- Keeps fingers and dust off a belt drive on top of a robot's column.
- Datum: the driven pulley's axis and the top plate's surface. The belt runs off toward −x.
- To cover: the belt round the pulley, 126 mm across and up to 67 mm high, and a bearing flange 130 mm in diameter at the plate.
- The motor's stool begins at x = −89. It is 72 mm high and shields its own end of the belt.
- Two moving ropes pass at y = 75, each 6 mm thick. A fixed bracket spans overhead at 82 mm. The ropes' sheave turns in it and reaches down to 80 mm.
- The plate is free for fixing between x = 75 and 99. There the head of one of its own M12 screws begins, 12 mm high, at y = −42.5.
- It must come off for belt changes with the ropes and the bracket in place. The M12 screw may be taken out for this.
- 60 a year.

Width is the tight dimension here: the bearing flange is 130 mm across, and the ropes run close by. A hood of 1.5 mm DC01, laser-cut and folded, is 134 mm wide outside. It clears the flange by 0.5 mm on each side and the ropes by 5 mm.

It stands 74 mm high. That leaves 5.5 mm over the pulley, 6 mm under the turning sheave and 8 mm under the bracket. The side walls stop 2 mm above the plate.

The end toward the motor is open and finishes 5 mm from the stool, so the belt runs through without a cut-out. The far end folds down into a 24 mm foot with two M5 screws. The foot ends 1 mm short of the M12 screw's head. With that screw and the two M5 out, the hood slides off toward +x, under the bracket.

CAD program (CadQuery, mm):

```python
"""Belt guard."""

import cadquery as cq

SHEET_T = 1.5
SHEET_BEND = 3
GUARD_X, GUARD_W, GUARD_H, GUARD_FOOT, GUARD_SCREW_Y = (-84, 74), 134, 74, 24, (-40, 40)
CLEAR = {4: 4.5, 5: 5.5, 6: 6.6, 8: 9, 10: 11, 12: 13.5, 16: 17.5}

GUARD_SCREWS = [(GUARD_X[1] + GUARD_FOOT - 9, y) for y in GUARD_SCREW_Y]


def hood(length, width, height, r):
    """A block that stands at z = 2, with its two long top edges rounded."""
    return (
        cq.Workplane("XY", origin=(GUARD_X[0], 0, 2))
        .box(length, width, height - 2, centered=(False, True, False))
        .edges("|X and >Z")
        .fillet(r)
    )


def bend(body, x, z, r):
    """Rounds the edge along y that passes through (x, z)."""
    return body.edges("|Y").edges(cq.selectors.NearestToPointSelector((x, 0, z))).fillet(r)


def make_belt_guard():
    (x0, x1), w, t, edge = GUARD_X, GUARD_W / 2, SHEET_T, SHEET_T + SHEET_BEND + 1
    length = x1 - edge - x0

    # top and sides
    sides = hood(length, 2 * w, GUARD_H, SHEET_BEND + t).cut(
        hood(length, 2 * (w - t), GUARD_H - t, SHEET_BEND)
    )

    # top, end and foot
    end = (
        cq.Workplane("XZ")
        .polyline([
            (x1 + GUARD_FOOT, t),
            (x1, t),
            (x1, GUARD_H),
            (x0, GUARD_H),
            (x0, GUARD_H - t),
            (x1 - t, GUARD_H - t),
            (x1 - t, 0),
            (x1 + GUARD_FOOT, 0),
        ])
        .close()
        .extrude(w - edge, both=True)
    )
    end = bend(end, x1, t, SHEET_BEND)
    end = bend(end, x1 - t, 0, SHEET_BEND + t)
    end = bend(end, x1 - t, GUARD_H - t, SHEET_BEND)
    end = bend(end, x1, GUARD_H, SHEET_BEND + t)

    screws = cq.Workplane("XY").pushPoints(GUARD_SCREWS).circle(CLEAR[5] / 2).extrude(t)
    return sides.union(end).cut(screws)


result = make_belt_guard()
```
